Each blade of a small drone's rotor swings freely about its own screw. Heights are from the rotor's top face.
- The rotor has a boss 2.8 mm across and 0.9 mm high, tapped M1.6 x 0.35. The top 0.4 mm of the hole is counterbored. The rotor's plate ends at −1.6 mm, and fixed windings begin at −1.8 mm.
- The blade's root has a 3.0 mm bore. From its underside to the floor of a 4.2 mm recess it measures 3.7 mm, and the recess is 1.2 mm deep.
- The tightened screw must leave the blade 0.1 to 0.3 mm of end play.
- At 9,000 rpm the blade pulls sideways with about 33 N, some 2.3 mm above the rotor's face.
- Users change blades with a small cross-head screwdriver. A thread lock that it can undo holds the screw in the rotor.
- Use is dry. 800,000 a year.

A plain screw would clamp the blade when tightened. A shoulder solves this: it is 2.8 mm across and 3.0 mm long and seats on the boss, so the head's underside stands 3.9 mm above the rotor. The 3.7 mm root keeps 0.2 mm of end play.

The 33 N acts 1.4 mm above that seat. Below a preload of 33 x 1.4 / 1.4 = 33 N the shoulder would tip over its edge. Friction must also keep it from sliding on the boss. At a coefficient of 0.15 that takes 33 / 0.15 = 220 N, which governs. It is about 173 MPa in an M1.6 thread, a little over half the 310 MPa proof stress of class 4.8, which headed low-carbon steel can reach and to which the screw is ordered.

The swinging blade could work the screw loose and then fly off, so the thread is locked. Fresh thread lock goes on at each change of blades.

The thread ends at −1.2 mm, inside the rotor's plate and 0.6 mm above the windings. The head is 4.0 mm across and 1.2 mm high, so it sinks into the blade's recess almost flush. It has a cross recess 0.9 mm deep.

At 800,000 a year the screw is cold headed from low-carbon steel in several blows. The thread is rolled and the surface nickel plated.

The part in build123d (millimetres):

```python
"""Blade screw."""

from functools import cache
from build123d import *

BELL_BOSS = 0.9
PIN_HEAD = 4.0
PIN_HEAD_H = 1.2
PIN_D = 2.8
PIN_L = 3.9
PIN_THREAD = 1.2
PIN_M = 1.6
RECESS = [(x * c - y * s, x * s + y * c) for c, s in ((1, 0), (0, 1), (-1, 0), (0, -1)) for x, y in ((1.05, -0.25), (1.05, 0.25), (0.3, 0.3))]
RECESS_DEEP = 0.9  # the cross recess has straight walls


@cache
def make_blade_screw():
    """Its shoulder seats on the rotor's boss, so that the blade stays free."""
    with BuildPart() as screw:
        with BuildSketch(Plane.XZ) as half:
            Polygon((0, -PIN_THREAD), (PIN_M / 2 - 0.2, -PIN_THREAD), (PIN_M / 2, 0.2 - PIN_THREAD), (PIN_M / 2, BELL_BOSS), (PIN_D / 2, BELL_BOSS), (PIN_D / 2, PIN_L),
                    (PIN_HEAD / 2, PIN_L), (PIN_HEAD / 2, PIN_L + PIN_HEAD_H), (0, PIN_L + PIN_HEAD_H), align=None)
            fillet(half.vertices().group_by(Axis.Y)[-1].sort_by(Axis.X)[-1], 0.4)
        revolve(axis=Axis.Z)
        with BuildSketch(Plane.XY.offset(PIN_L + PIN_HEAD_H)):
            Polygon(*RECESS, align=None)
        extrude(amount=-RECESS_DEEP, mode=Mode.SUBTRACT)
    return screw.part


result = make_blade_screw()
```
